- Inside a pipette's handle, carries the thumb's push from a key at the front down to a ring round the instrument's axis, which throws off the tip. Stroke 6 mm, straight down.
- Datum: the ring's top face at rest, on the axis. The ring spans radii 8 to 10.9 mm; the rod only touches it.
- Key: acetal, 19.8 mm in front of the axis, with a blind socket 6 mm deep that ends at height 96, 2 mm front to back and 1.44 mm across.
- A return spring, 3 mm inside, surrounds the rod from height 72.5 to 90. The rod must stop the key's return against a plastic floor at height 71, which it passes in a slot 1.82 mm wide, open to the back, that ends 21 mm forward.
- Keep clear of a collar of radius 8.8 mm up to height 13.5, and a motor mounting that reaches 14.5 mm forward from height 47 to 58. The shell's inside is 12.4 mm forward at height 5, 21 at 53 and 23 at 70. At height 5 a rib of the shell also stands round the rod, with a slot 1.92 mm wide that ends 11.25 mm forward; from height 2.4 down, the foot moves in a bore of radius 11.15 mm.
- Load 15 N; at the end of the stroke, harder pushes land on the shell.
- Ethanol may run in. 20,000 a year.

Key and ring are 9.8 mm out of line, and the motor's mounting stands between them. The rod therefore runs straight past the collar, slants forward in front of the mounting, and ends straight under the key. The whole crank lies in one plane, so a flat blank gives it without any bending. Stainless 304 stands the ethanol that may run in.

The upper part is 2 × 1.52 mm. Its diagonal of 2.5 mm passes through the 3 mm spring. It is also the weakest section: unsupported, 15 N at 9.8 mm gives 147 N·mm on 1.52 × 2² / 6 = 1.01 mm³, or 145 MPa, which 304 bears. The slanting part is wider, at least 2.5 mm.

A shoulder stands 1.1 mm forward just below the plastic floor and stops the key's return there. Barbs near the top bite into the key's socket, so the press fit needs no pin. The foot is plain, with rounded corners, because it only pushes.

The model, in CadQuery:

```python
"""Ejector rod."""

import cadquery as cq

HANDLE_Z = 148
ROD_Y, ROD_FOOT_Y, ROD_W, ROD_T = -19.8, -10, 2, 1.52
ROD_BARB = [(3.8, 0), (3.5, 0.2), (2, 0)]  # below the rod's top, and height
CAP_Z = 98
WELL_Z, WELL_WALL, SOCKET_Z, SOCKET_L = 79.5, 1.5, -1, 6
TIP_L = 51
CLIP_Z = TIP_L + 0.5
CLIP_FLOOR = 1.5
SLEEVE_Z = CLIP_Z + CLIP_FLOOR
SLEEVE_L = 92.5
COLLAR_H = 9.5
COLLAR_Z = SLEEVE_Z + SLEEVE_L
ROD_Z = COLLAR_Z + COLLAR_H


def rod_outline():
    """Corners of the ejector rod as (height above its foot, y, radius)"""
    half, rise = ROD_W / 2, HANDLE_Z - ROD_Z
    top, shoulder = rise + CAP_Z + SOCKET_Z + SOCKET_L, rise + WELL_Z - WELL_WALL - 0.07
    front, back = ([(top - drop, ROD_Y + s * (half + out), 0.3) for drop, out in ROD_BARB] for s in (-1, 1))  # barbs bite into the key
    return [(0, ROD_FOOT_Y - half, 0.4), (13, ROD_FOOT_Y - half, 5), (shoulder - 2, ROD_Y - half - 1.1, 5), (shoulder, ROD_Y - half - 1.1, 0.3),
            (shoulder, ROD_Y - half, 0.2), *front, (top, ROD_Y - half, 0.6), (top, ROD_Y + half, 0.6), *back[::-1], (shoulder - 3, ROD_Y + half, 5),
            (16, ROD_FOOT_Y + half, 5), (0, ROD_FOOT_Y + half, 0.4)]


corners = rod_outline()
thickness = ROD_T

points = [(x, y) for x, y, _ in corners]
outline = cq.Sketch().polygon(points + points[:1])
for x, y, radius in corners:
    outline = outline.reset().vertices(cq.selectors.NearestToPointSelector((x, y, 0))).fillet(radius)
outline.reset()

result = cq.Workplane("XY").placeSketch(outline).extrude(thickness / 2, both=True)
```
